A vehicle's painted plastic end covers need a neat frame round each signal window. Datum: the window's centre on the outer skin, x toward the vehicle's end.

The cover is 4 mm thick, and its opening is 140 × 68 with 6 mm corners. Openings scatter by about half a millimetre. Each vehicle has two windows in its tail cover and two in its nose cover. The side leans in by 1.2° toward the vehicle's end. In the tail cover it is flat up to x = 27, then curves away with a 100 mm radius, so the opening runs into the curve. The nose cover's end leans back by 9°, so its curve slants across the opening: it starts at x = 31 at the lower edge and at x = 19 at the upper. The frame carries a dark pane, 110 × 48 × 2, centred on x = 11. Behind that sits an optical unit, 84 × 36, centred on x = 10, its face no more than 20 mm behind the skin. The unit needs a clear view of at least 66 × 20.

The frame is fitted from inside, before the cover goes on, and has to look flush from outside. A finger may push on it. Windows on both sides of the vehicle should take the same part. 240 a year.

The outer face must follow a flat that runs into a curve, while the pane needs a flat floor. That is an awkward shape to mill, and 240 a year don't pay for a mould. Printed in PA12 powder, then filled and painted, it costs no tooling.

The front is 0.8 mm smaller than the opening all round. This takes up the cover's scatter, and white adhesive fills the gap. A 3 mm flange lies behind the cover and is glued there, so that the adhesive in the thin gap needn't bear a push from outside alone. It laps 12 mm above and below and 8 mm at the flat end. It stops at x = 15, before the curve, where a flat flange would no longer touch.

Inside, the mouth narrows to a 111 × 49 floor for the pane, with a 70 × 24 window through 3 mm. The mouth slopes most at the flat end. The tail frame's top and bottom are alike, so the part turned over fits the tail cover's other side.

A tail frame isn't flush in the nose cover, which takes half of the frames: at the curved end it stands about 3 mm proud at the upper corner and lies about 1.5 mm deep at the lower one. So the nose has a left and a right frame of its own, 60 a year of each, with the front cut to that cover's skin, and with floor and back 2 mm deeper to keep the pane below the lip. The optical unit's face then lies 19 mm behind the skin. The nose can't have the same part on both sides, as the brief asks: turned over, a frame would slant the wrong way.

CAD program (CadQuery, mm):

```python
"""Window bezels: one for the tail cover, and a right and a left one for the nose cover, each with its front cut to its cover. Each goes into the opening from inside, until its flange lies on the cover; its mouth opens toward the flat end.

The tail's is the result, drawn in its place on the vehicle: the brief's datum is at x = 390, y = -258.1, z = 517, z is up, and outside is toward -y.
The nose's two are nose_right and nose_left, drawn in that same place; the left one is turned over.
"""

import math
import cadquery as cq

HALF_LENGTH, HALF_WIDTH, CORNER_R = 515, 260, 100
SHELL, SEAM, DOOR_HALF = 4, 2, 296
END_DRAFT = 1.2  # degrees by which each side leans in toward the vehicle's end
BELT_Z, SEAM_Z, NOSE_RAKE = 452, 845, 65  # the nose cover's end leans back by the rake between these heights
WINDOW_X, NOSE_WINDOW_X = 390, -380
WINDOW_Z = 517
WINDOW_L = 140
WINDOW_H = 68
BEZEL_PLAY = 0.8  # all round a bezel, for the scatter of a formed cover; the adhesive fills it
BEZEL_LAP, BEZEL_END_LAP, BEZEL_FLANGE_TO, BEZEL_FLANGE_T = 12, 8, 405, 3  # a bezel's flange lies behind the cover's flat side
BOND = 0.05
NOSE_DEEPER = 2  # a nose bezel's floor and back lie so much deeper, to keep the pane below the lip


def rounded(x, y, r):
    outline = cq.Sketch().rect(x[1] - x[0], y[1] - y[0]).vertices().fillet(r)
    return outline.moved(cq.Location((sum(x) / 2, sum(y) / 2, 0)))


COVER_FROM = DOOR_HALF + SEAM


def half_width(x, wall=0):
    """Of the ends, at that distance from the middle."""
    return HALF_WIDTH - (x - COVER_FROM) * math.tan(math.radians(END_DRAFT)) - wall / math.cos(math.radians(END_DRAFT))


def end_block(length):
    side = [(x, half_width(x)) for x in (COVER_FROM, length)]
    return cq.Workplane("XY").polyline([(x, -y) for x, y in side] + side[::-1]).close().extrude(1000)


def window_opening(x, play=0):
    return rounded((x - WINDOW_L / 2 + play, x + WINDOW_L / 2 - play), (WINDOW_Z - WINDOW_H / 2 + play, WINDOW_Z + WINDOW_H / 2 - play), 6 - play)


BEZEL_FLOOR = -HALF_WIDTH + 16
GLASS = (WINDOW_X - 44, WINDOW_X + 66), (WINDOW_Z - 24, WINDOW_Z + 24)

ends, half = (WINDOW_X - WINDOW_L / 2 - BEZEL_END_LAP, BEZEL_FLANGE_TO), WINDOW_H / 2 + BEZEL_LAP
front, back = ([(x, -half_width(x, SHELL + BOND + t)) for x in ends] for t in (0, BEZEL_FLANGE_T))


def tail_end():
    return end_block(HALF_LENGTH).edges("|Z and >X").fillet(CORNER_R)


def nose_end():
    """The nose cover's end, turned round and slid along the side until its window lies on the tail's."""
    end = HALF_LENGTH + WINDOW_X + NOSE_WINDOW_X
    dome = (
        cq.Workplane("XZ")
        .polyline([(0, BELT_Z + 1), (end, BELT_Z + 1), (end - NOSE_RAKE, SEAM_Z - 1), (0, SEAM_Z - 1)])
        .close()
        .extrude(HALF_WIDTH + 1, both=True)
        .intersect(end_block(1.1 * HALF_LENGTH))
    )
    return dome.faces(">X").edges("not |Y").fillet(CORNER_R)


def make_bezel(nose=False):
    """For the tail cover, or for the nose cover's right side."""
    deeper = NOSE_DEEPER if nose else 0
    body = (
        cq.Workplane("XZ", origin=(0, -HALF_WIDTH, 0))
        .placeSketch(window_opening(WINDOW_X, BEZEL_PLAY))
        .extrude(-(19 + deeper))
        .intersect(nose_end() if nose else tail_end())
    )
    flange = (
        cq.Workplane("XY", origin=(0, 0, WINDOW_Z))
        .polyline(front + back[::-1])
        .close()
        .extrude(half, both=True)
    )
    mouth = rounded((WINDOW_X - 68, WINDOW_X + 68), (WINDOW_Z - 32, WINDOW_Z + 32), 4)
    floor = rounded((GLASS[0][0] - 0.5, GLASS[0][1] + 0.5), (GLASS[1][0] - 0.5, GLASS[1][1] + 0.5), 3)
    funnel = (
        cq.Workplane("XZ")
        .placeSketch(
            mouth.moved(cq.Location((0, 0, HALF_WIDTH + 1))),
            floor.moved(cq.Location((0, 0, -BEZEL_FLOOR - deeper))),
        )
        .loft()
    )
    sight = (
        cq.Workplane("XZ")
        .placeSketch(rounded((WINDOW_X - 25, WINDOW_X + 45), (WINDOW_Z - 12, WINDOW_Z + 12), 3))
        .extrude(HALF_WIDTH + 1, both=True)
    )
    return body.union(flange).cut(funnel).cut(sight)


nose_right = make_bezel(nose=True)
nose_left = nose_right.mirror("XY", (0, 0, WINDOW_Z))

result = make_bezel()
```
